- This part closes the front of a drawer in a light-curing unit. It keeps the light in and is what the user sees and touches.
- Datum: midline and foot of the opening.
- Opening in the front panel: 214 mm wide at the foot, sides leaning in 2.3°, 160 mm high, top corners of 25 mm radius. The two faces lie flush; the panel is 2 mm thick.
- Behind it: a seal round a mouth 192 mm wide and 154 mm high. The seal's lip reaches 2 mm outside that mouth.
- Stops on the base: from x = ±97 outward, up to 18 mm high, 2 mm behind the panel's face.
- Drawer tray: two upright steel tabs, x = 74 to 92 on each side, 17.5 to 116 mm up.
- Handle: two M3 studs at x = ±55, 104 mm up. A hand may tug with 100 N.

A flat plate is enough, since the tray's tabs and the opening already give it support and shape. It is 2 mm DC01 steel, as thick as the panel, so that its face is flush when its back meets the stops.

The outline follows the opening with a 1.5 mm gap at the sides and top. That still laps the seal's lip by about 2 mm where the sides lean in most. At the foot the plate covers the stops by 8 mm.

It is spot welded to the tabs, so its only holes are the handle's two of 3.4 mm. A 100 N tug puts 50 N on each hole, 28 mm from the middle of the weld tab. Spread over 50 mm of plate that is 1,400 / 33 = 42 MPa.

The edges are tumbled before welding, because hands touch them. Powder coat follows the weld.

The model, in CadQuery:

```python
"""Drawer front."""

from math import radians, tan
import cadquery as cq

PLATE = 2
CLEAR = {3: 3.4, 4: 4.5}  # clearance holes
DOOR_HALF, DOOR_H, DOOR_R, DOOR_LEAN, DOOR_GAP = 107, 160, 25, 2.3, 1.5
PULL_Z = 114
PULL_FLANGE, PULL_STUD_X = 16, 55


def slope(angle):
    return tan(radians(angle))


SIDES = (-1, 1)
PULL_STUDS = [(s * PULL_STUD_X, PULL_Z - PULL_FLANGE + 6) for s in SIDES]


def arch(half, top, r, lean=0, foot=-1):
    """An upright outline with round shoulders."""
    low, high = half - foot * slope(lean), half - top * slope(lean)
    return (
        cq.Sketch()
        .polygon([(-low, foot), (low, foot), (high, top), (-high, top), (-low, foot)])
        .vertices(">Y")
        .fillet(r)
        .reset()
    )


outline = (
    arch(DOOR_HALF - DOOR_GAP, DOOR_H - DOOR_GAP, DOOR_R - DOOR_GAP, DOOR_LEAN, 0)
    .vertices("<Y")
    .fillet(2)
    .reset()
)

front = (
    cq.Workplane("XZ")  # x and height, extruded away from the front
    .placeSketch(outline)
    .extrude(-PLATE)
    .pushPoints(PULL_STUDS)
    .circle(CLEAR[3] / 2)
    .cutBlind(-PLATE)
)

result = front
```
